Closing the rear of a small air cylinder, this cap holds 0.7 MPa, or 372 N, and is also the piston's stop, taking 309 N from a 12 mm boss. Measured from the face that rests on a 26 × 1.2 mm circlip, the piston stops 3.8 mm ahead with a screw head 7 mm across standing 2.3 mm beyond its boss, and the machine's spigot may come to 1.5 mm behind, and the circlip leaves 17 mm clear in its middle. The seat is 26 mm in diameter with a 30° shoulder down to 25.6 mm at its inner end, the seal is a 23.5 × 1.5 mm O-ring, and 2,000 caps are made a year.

A round plug with one groove is a plain turning job: 6061-T6 bar, parted off, faced and pocketed, and left bright because nothing slides on it in service. At 25.94 mm it enters the 26 mm seat freely. The groove's 23.5 mm root squeezes the 1.5 mm cord to 1.25 mm, about 17%.

A pocket 8.5 mm across and 2.7 mm deep takes the screw head with 0.4 mm to spare. That would leave a floor of only 1.1 mm, so a 13 mm boss adds 1.5 mm behind it, inside the circlip and just up to the spigot's limit. The ring left for the piston runs from 9.1 to 12 mm and carries 309 N at about 6 MPa. The front edge has a 30° nose that leads the cap in and meets the seat's shoulder.

The model, in build123d:

```python
"""Rear cap. Origin on the face that bears on the circlip; the boss points to -z."""

import math
from build123d import *

EDGE = 0.3  # lead-in and edge break
RECESS_D = 26
CAP_D = RECESS_D - 0.06
CAP_T = 3.8
CAP_BOSS = (13, 1.5)  # diameter and height
CAP_POCKET = (8.5, 2.7)  # in the cap's inner face, for the piston bolt's head
CAP_SEAL = (23.5, 1.5)  # bore and cord
CAP_GROOVE_D = CAP_SEAL[0]
CAP_SEAL_Z = 1.8  # from the face that bears on the circlip
CAP_EDGE = 0.2
CAP_NOSE = 0.25  # radial lead-in, on which the cap stops
LEAD_RUN = 1 / math.tan(math.radians(30))  # length of a 30 degree lead-in for each mm of its depth
SEAL_GROOVE_W = 2  # for a 1.5 cord

boss_r, boss_h, r = CAP_BOSS[0] / 2, CAP_BOSS[1], CAP_D / 2
pocket_r, floor = CAP_POCKET[0] / 2, CAP_T - CAP_POCKET[1]
with BuildPart() as cap:
    with BuildSketch(Plane.XZ):
        Polygon((0, -boss_h), (boss_r - EDGE, -boss_h), (boss_r, EDGE - boss_h), (boss_r, 0), (r - CAP_EDGE, 0), (r, CAP_EDGE),
                (r, CAP_T - CAP_NOSE * LEAD_RUN), (r - CAP_NOSE, CAP_T),
                (pocket_r + EDGE, CAP_T), (pocket_r, CAP_T - EDGE), (pocket_r, floor), (0, floor), align=None)
        with Locations((CAP_GROOVE_D / 2, CAP_SEAL_Z)):
            Rectangle(r, SEAL_GROOVE_W, align=(Align.MIN, Align.CENTER), mode=Mode.SUBTRACT)
    revolve(axis=Axis.Z)

result = cap.part
```
